Needed: the rear end of a servo motor, which carries the rear bearing, the encoder and two cable connectors. 12,000 a year, IP66, 105 °C. z runs rearward from the housing's end face, y is up.

- Housing: bore 81 mm, top at y 44.4; M4 threads at (±24.4, 36.8) and (±25.6, -36).
- Bearing 6202, 35 mm outside, z -4.9 to 6.1, floating, with 2 mm behind it for a 28 × 34.5 mm spring. 133 N radial, 60 N axial.
- Encoder, 50 mm across: two M3 at radius 31, at -20° and 160°, seat at z 12.
- Earth terminal: its own M4 screw.
- Winding connectors pass through at 75° (7 × 16 mm, radius 31) and 105° (7 × 5 mm, radius 29.5).
- Cable connectors on top: 28 mm feet at x ±19.5, z 18.6, 20 mm pilots, M3 on a 22.6 mm square; a 15.3 mm plug drops through.
- Cover at z 33: M3 at (0, -40.2), (±40.2, ±13.8), (±30.8, 30.5).

So many posts, ears and pads on a thin shell call for die casting. In A380 the web is 4.2 mm, or 3.5 mm where it is faced to meet the housing, and the walls are about 4 mm. Only fits, seats, sealing faces and holes are machined, with the spigot and bearing seat turned together so the shaft stays in line.

The seat is 35.02 mm, loose enough for the bearing to slide. It runs to z 8.1, where a step carries the spring. The boss round it is 43 mm across. Three 8 mm posts, milled to z 12, take the encoder and the earth terminal. A curved window in the web lets both winding connectors through.

The top is a block 70 mm wide, milled flat at y 45.3, just above the housing. Its 17 mm holes pass the 15.3 mm plug. The roof is 3.8 mm thick and the M3 drillings are 6.2 mm deep, so ribs and haunches below keep them blind and dry. An O-ring groove runs round the spigot, and raised pads under the four housing screws give sealing washers a flat seat.

The part in build123d (millimetres):

```python
"""Rear end bell."""

from math import cos, radians, sin, tan
from build123d import *

SLIP = 0.06
BEARING_PLAY = 0.02
LEAD_IN = 0.5
CAST_STOCK = 0.7
OUTER_DRAFT = 1
CHAMBER_DRAFT = 1.7
BOSS_DRAFT = 3
CAST_R = 1
FLANGE = 89.4
FLANGE_T = 9.9
REAR_REGISTER = 81
O_GROOVE_W = 2
O_GROOVE_DEPTH = 1.15
O_LAND = 2
HOUSING_L = 125
TIE_HOLE = 4.5
UPPER_TIE = (24.4, 36.8)
LOWER_TIE = (25.6, -36)
HOUSING_END = FLANGE_T + HOUSING_L
BELL_L, BELL_D = 33, 88
BLOCK_W, BLOCK_TOP = 70, 45.3
LUG_R, SCREW_PAD_R, SCREW_PAD_H = 7.9, 4.2, 1.2
EAR_X, EAR_Y, EAR_R = 40.2, 13.8, 4.3
BLOCK_EAR_X, BLOCK_EAR_Y = 30.8, 30.5
BELL_WALL, BELL_ROOF, WEB_T, SPIGOT_L = 4, 3.8, 3.5, 5
ROOF_W, ROOF_RIB_R, ROOF_RIB_H, HAUNCH_H, HAUNCH_SLANT = 54.4, 2.7, 4, 9.5, 28
REAR_BOSS_D, REAR_BOSS_BORE, REAR_BOSS_FLOOR = 43, 27, 2.5
WINDOW_R, WINDOW_W, WINDOW_FROM, WINDOW_ARC = 30.4, 11.4, 62, 43
POST_D, POST_H, POST_R = 8, 12, 31
ENCODER_TURN, EARTH_TURN = -20, 15
WIRE_HOLE, WIRE_HOLE_DEPTH, SEAT_D, SEAT_DEPTH = 17, 9, 20, 2  # the plugs on the receptacles' leads pass through
COVER_THREAD, POST_THREAD, FOOT_THREAD, FOOT_DRILL = 8, 8, 5.4, 6.2
REAR_BEARING, REAR_BEARING_AT = (15, 21.4, 35, 11), 130  # 6202
WAVE_ROOM = 2
REAR_BEARING_END = REAR_BEARING_AT + REAR_BEARING[3]
SOCKET_X, SOCKET_AT = 19.5, 153.5
FOOT_SCREWS = 22.6


def polar(r, angle):
    return r * cos(radians(angle)), r * sin(radians(angle))


def lean(depth, angle):
    return depth * tan(radians(angle))


QUADRANTS = [(1, 1), (-1, 1), (-1, -1), (1, -1)]
REAR_TIE_SCREWS = [(side * x, y) for x, y in (UPPER_TIE, LOWER_TIE) for side in (1, -1)]
COVER_SCREWS = [(0, -EAR_X), *((i * EAR_X, k * EAR_Y) for i, k in QUADRANTS), *((i * BLOCK_EAR_X, BLOCK_EAR_Y) for i in (1, -1))]
ENCODER_POSTS = [polar(POST_R, ENCODER_TURN + 180 * k) for k in range(2)]
EARTH_POST = polar(POST_R, EARTH_TURN)
SOCKETS = [(side * SOCKET_X, SOCKET_AT - HOUSING_END) for side in (1, -1)]
FOOT_HOLES = [(i * FOOT_SCREWS / 2, k * FOOT_SCREWS / 2) for i, k in QUADRANTS]
ON_BASE = (Align.CENTER, Align.CENTER, Align.MIN)


def corners(sketch):
    """The vertices at which an outline kinks."""
    def kinks(vertex):
        spot = Vector(vertex)
        a, b = [edge % end for edge in sketch.edges() for end in (0, 1) if (edge @ end - spot).length < 1e-5]
        return abs(a.dot(b)) < 0.999
    return [vertex for vertex in sketch.vertices() if kinks(vertex)]


def section(*points):
    """Half a section to revolve about z, from (diameter, z) or (diameter, z, corner radius)."""
    with BuildSketch(Plane.XZ) as half:
        with BuildLine():
            Polyline([(p[0] / 2, p[1]) for p in points], close=True)
        make_face()
        for d, z, radius in (p for p in points if len(p) == 3):
            fillet(half.vertices().sort_by_distance((d / 2, z, 0))[0], radius)
    return half.sketch


def band(inside, outside, z0, z1):
    return section((inside, z0), (outside, z0), (outside, z1), (inside, z1))


def bore(points):
    return section((0, points[0][1]), *points, (0, points[-1][1]))


def cored(mouth, floor, angle, radius=CAST_R):
    """The room that a drafted core leaves, from the face at its mouth to a rounded floor at that z."""
    start = mouth.center().Z
    inward = Vector(0, 0, floor - start).normalized()
    with BuildPart() as room:
        extrude(mouth, abs(floor - start), dir=inward)
        draft(room.faces().sort_by(Axis.Z)[1:-1], Plane((0, 0, start), z_dir=inward), angle)
        fillet(room.edges().group_by(Axis((0, 0, 0), inward))[-1], radius)
    return room.part


SWING = 2 * FLANGE
REAR_SPIGOT, REAR_SEAT = REAR_REGISTER - SLIP, REAR_BEARING[2] + BEARING_PLAY
REAR_GROOVE_AT = -O_LAND - O_GROOVE_W + 0.8
SPRING_SEAT = REAR_BEARING_END + WAVE_ROOM - HOUSING_END
REAR_SPIGOT_PROFILE = [(REAR_SPIGOT - 2 * LEAD_IN, -SPIGOT_L), (REAR_SPIGOT, 2 * LEAD_IN - SPIGOT_L), (REAR_SPIGOT, 0)]
REAR_BORE_PROFILE = [(REAR_SEAT + 2 * LEAD_IN, -SPIGOT_L), (REAR_SEAT, 2 * LEAD_IN - SPIGOT_L), (REAR_SEAT, SPRING_SEAT),
                     (REAR_BOSS_BORE, SPRING_SEAT), (REAR_BOSS_BORE, SPRING_SEAT + REAR_BOSS_FLOOR)]


def bell_outline(top=BLOCK_TOP, inset=0):
    """A round body with the connector block on top, two lugs below and ears for the cover's screws."""
    with BuildSketch() as outline:
        Circle(BELL_D / 2 - inset)
        Rectangle(BLOCK_W - 2 * inset, top - inset, align=(Align.CENTER, Align.MIN))
        with Locations(COVER_SCREWS[:5]):
            Circle(EAR_R - inset)
        with Locations(REAR_TIE_SCREWS[2:]):
            Circle(LUG_R - inset)
        fillet(corners(outline), 1.2 * CAST_R + inset)
    return outline.sketch


def chamber_outline():
    """The mouth of the encoder chamber; two haunches and two ribs under the roof keep the receptacles' screw holes blind."""
    roof = BLOCK_TOP - BELL_ROOF
    with BuildSketch() as outline:
        Polygon((0, 0), (ROOF_W / 2 + lean(HAUNCH_H, HAUNCH_SLANT), roof - HAUNCH_H), (ROOF_W / 2, roof), (0, roof), align=None)
        mirror(about=Plane.YZ)
        Circle(BELL_D / 2 - BELL_WALL)
        with Locations([(i * (SOCKET_X - FOOT_SCREWS / 2), roof - ROOF_RIB_H + ROOF_RIB_R) for i in (1, -1)]):
            Circle(ROOF_RIB_R, mode=Mode.SUBTRACT)
        with Locations(REAR_TIE_SCREWS[2:]):
            Circle(SCREW_PAD_R + 0.5)
        with Locations(COVER_SCREWS):
            Circle(EAR_R - 0.6, mode=Mode.SUBTRACT)
        fillet(corners(outline), 2.2 * CAST_R)
    return outline.sketch


def rear_bell_casting():
    face, nose, rim = -CAST_STOCK, -SPIGOT_L - CAST_STOCK, BELL_L + CAST_STOCK
    spigot, inside = REAR_REGISTER + 2 * CAST_STOCK, REAR_REGISTER - 2 * WEB_T
    boss_end = SPRING_SEAT + REAR_BOSS_FLOOR
    with BuildPart() as casting:
        extrude(Plane.XY.offset(face) * bell_outline(BLOCK_TOP + 0.9), rim - face, taper=OUTER_DRAFT)
        add(cored(Plane.XY.offset(rim) * chamber_outline().face(), WEB_T, CHAMBER_DRAFT), mode=Mode.SUBTRACT)
        # Spigot, bearing boss and the posts for encoder and earth
        revolve(section((inside + 0.6, nose), (spigot - 0.3, nose), (spigot + 0.1, face), (spigot, 0), (inside - 3, 0), (inside - 3, face),
                        (inside, face, CAST_R)), Axis.Z)
        revolve(bore([(REAR_BOSS_D - 0.6, nose), (REAR_BOSS_D, face, CAST_R), (REAR_BOSS_D + 4, face), (REAR_BOSS_D + 4, WEB_T),
                      (REAR_BOSS_D, WEB_T, CAST_R), (REAR_BOSS_D - 0.8, boss_end, 2 * CAST_R)]), Axis.Z)
        post = revolve(bore([(POST_D + 4, WEB_T - 1), (POST_D + 4, WEB_T), (POST_D + 0.9, WEB_T, CAST_R), (POST_D - 0.1, POST_H + CAST_STOCK)]),
                       Axis.Z, mode=Mode.PRIVATE)
        with Locations(*ENCODER_POSTS, EARTH_POST):
            add(post)
        with BuildSketch(Plane.XY.offset(WEB_T)):
            with Locations(REAR_TIE_SCREWS):
                Circle(SCREW_PAD_R + 1)
        extrude(amount=SCREW_PAD_H, taper=30)
        # Window for the stator's connectors and the cored bore
        with BuildSketch(Plane.XY.offset(WEB_T)):
            SlotArc(Edge.make_circle(WINDOW_R, start_angle=WINDOW_FROM, end_angle=WINDOW_FROM + WINDOW_ARC), WINDOW_W)
        extrude(amount=WEB_T - face, dir=(0, 0, -1), taper=BOSS_DRAFT, mode=Mode.SUBTRACT)
        seat, hole = REAR_BEARING[2] - 2 * CAST_STOCK, REAR_BOSS_BORE - 2 * CAST_STOCK
        revolve(bore([(seat + 0.6, nose), (seat - 0.5, SPRING_SEAT - CAST_STOCK, 0.8), (hole + 0.2, SPRING_SEAT - CAST_STOCK), (hole - 0.2, boss_end)]),
                Axis.Z, mode=Mode.SUBTRACT)
    return casting.part


casting = rear_bell_casting()
with BuildPart() as bell:
    add(casting)
    revolve(section((0, -SPIGOT_L), *REAR_SPIGOT_PROFILE, (SWING, 0), (SWING, -2 * SPIGOT_L), (0, -2 * SPIGOT_L)), Axis.Z, mode=Mode.SUBTRACT)
    revolve(bore(REAR_BORE_PROFILE), Axis.Z, mode=Mode.SUBTRACT)
    revolve(band(REAR_REGISTER - 2 * O_GROOVE_DEPTH, SWING, REAR_GROOVE_AT, REAR_GROOVE_AT + O_GROOVE_W), Axis.Z, mode=Mode.SUBTRACT)
    split(bisect_by=Plane.XY.offset(BELL_L), keep=Keep.BOTTOM)
    split(bisect_by=Plane.ZX.offset(BLOCK_TOP), keep=Keep.BOTTOM)
    with Locations(REAR_TIE_SCREWS):
        Hole(TIE_HOLE / 2)
    with Locations([(x, y, BELL_L) for x, y in COVER_SCREWS]):
        Hole(1.5, COVER_THREAD)
    with Locations([(x, y, POST_H) for x, y in (*ENCODER_POSTS, EARTH_POST)]):
        Cylinder(POST_D / 2 + 1, 2 * CAST_STOCK, align=ON_BASE, mode=Mode.SUBTRACT)
    with Locations([(x, y, POST_H) for x, y in ENCODER_POSTS]):
        Hole(1.5, POST_THREAD)
    with Locations((*EARTH_POST, POST_H)):
        Hole(2, POST_THREAD)
    # Seats of the M23 receptacles: pilot, wire hole and four blind M3 on a 22.6 square
    with Locations([Plane((x, BLOCK_TOP, z), x_dir=(1, 0, 0), z_dir=(0, 1, 0)) for x, z in SOCKETS]):
        CounterBoreHole(WIRE_HOLE / 2, SEAT_D / 2, SEAT_DEPTH, WIRE_HOLE_DEPTH)
        with Locations(FOOT_HOLES):
            Hole(1.5, FOOT_THREAD)
            Hole(1.25, FOOT_DRILL)

result = bell.part
```
